Two burner boxes at about 250 °C hang over the aluminium floor of a grill's firebox. A shield between them must keep their radiant heat off the floor and let combustion air up.

Positions are from the centre of the mounting post; heights are above the mounting face.

- Four bosses with M6 threads, tops at 24 mm, at 125 mm left and right and 50 mm front and rear.
- Ten floor air holes, at least 27 mm across, with collars 20 mm high on the front outer two and at most 17.5 mm on the rest.
- An 88 x 52 mm opening over the post, centred. No fat may drop into it; fat should reach the floor in front of and behind it.
- Burner boxes start at 48 mm. Below their rims they reach from 32 to 250 mm out on each side, 111 mm forward and 119 mm rearward.
- Free floor: 114 mm forward, 135 mm rearward, 270 mm to each side.
- It goes in from above. One per grill, 2,000 a year.

A flat plate on the four bosses is enough, provided it doesn't choke the air. The floor holes total 10 × 581 = 5,800 mm². Eighteen 24 mm holes in the shield give 8,100 mm², and air also passes round its edges. The tightest place is under the plate: the two tallest collars leave a 4 mm gap, about 350 mm² each instead of 581. That brings the total down to about 5,300 mm², 8% less than the open holes.

No hole lies over the post opening: the nearest round ones start 55 mm from the centreline, against the opening's 44. Two 16 × 36 mm slots, 70 mm in front of and behind centre, let fat down to the floor clear of it.

The plate is 500 × 231 mm in 0.91 mm stainless 304, laser cut. Its front and rear edges are folded up at about 45° to 11 mm, which stiffens the long sides. They top out at 35 mm, 13 mm below the burner boxes. The screw holes are 7 mm for M6, so the hot sheet can move a little on the bosses.

The burner boxes set the plate's size. It reaches 250 mm to each side, 111.6 mm forward and 119.6 mm rearward, so it lies under the whole of both, except for their rims, which overhang it. A 410 × 217 mm plate centred on the post ends 45 mm short of each box's outer side, 10 mm short of their rear and 2 mm short of their front, and those strips radiate straight onto the floor. The free floor leaves 20 mm at each side, 15 mm at the rear and 2 mm at the front. The plate fits one way round only: reversed, it needs 119.6 mm forward, where 114 are free.

CAD program (OpenSCAD, mm):

```openscad
// Radiation shield. Z = 0 is the plate's underside, 24 mm above the mounting face.

$fn = 96;

SIDES = [-1, 1];
THIN = 0.91;
BEND_R = 1.6;
SHIELD_BOSSES = [for (s = SIDES, t = SIDES) [s * 125, t * 50]];
WIDTH = 500;
// from the post's centre, +Y to the rear; the plate covers both burner boxes below their rims
FRONT_FOLD = 101;
REAR_FOLD = 109;
eps = 0.01;

// the section of one folded edge, outward from its fold, from the plate's underside round to its top
lip = atan2(11 - THIN, 10);
bend_steps = ceil($fn * lip / 360);
edge = concat(
    [for (i = [0 : bend_steps]) bend_point(BEND_R + THIN, lip * i / bend_steps)],
    [
        [10 + THIN * sin(lip), 11 - THIN * cos(lip)],
        [10, 11]
    ],
    [for (i = [bend_steps : -1 : 0]) bend_point(BEND_R, lip * i / bend_steps)]
);

// a point on the bend, at angle a from where the flat plate ends
function bend_point(r, a) = [
    r * sin(a) - BEND_R * tan(lip / 2),
    THIN + BEND_R - r * cos(a)
];

module shield() {
    rotate([90, 0, 90])
        linear_extrude(height = WIDTH, center = true)
            polygon(concat(
                [for (p = edge) [REAR_FOLD + p[0], p[1]]],
                [for (i = [len(edge) - 1 : -1 : 0]) [-FRONT_FOLD - edge[i][0], edge[i][1]]]
            ));
}

module bosses() {
    for (p = SHIELD_BOSSES)
        translate(p) circle(r = 3.5);
}

vents = concat(
    [for (s = SIDES) [s * 117, 0]],
    [for (s = SIDES, t = SIDES, y = [-66, -22, 22, 66]) [s * 117 + t * 50, y]]
);

module vent_holes() {
    for (p = vents)
        translate(p) circle(r = 12);
}

// closed over the post; fat drops to the floor before and behind it
module slots() {
    for (y = [-70, 70])
        translate([0, y])
            offset(r = 2)
                square([16 - 2 * 2, 36 - 2 * 2], center = true);
}

difference() {
    shield();
    translate([0, 0, -eps])
        linear_extrude(height = THIN + 2 * eps) {
            bosses();
            vent_holes();
            slots();
        }
}
```
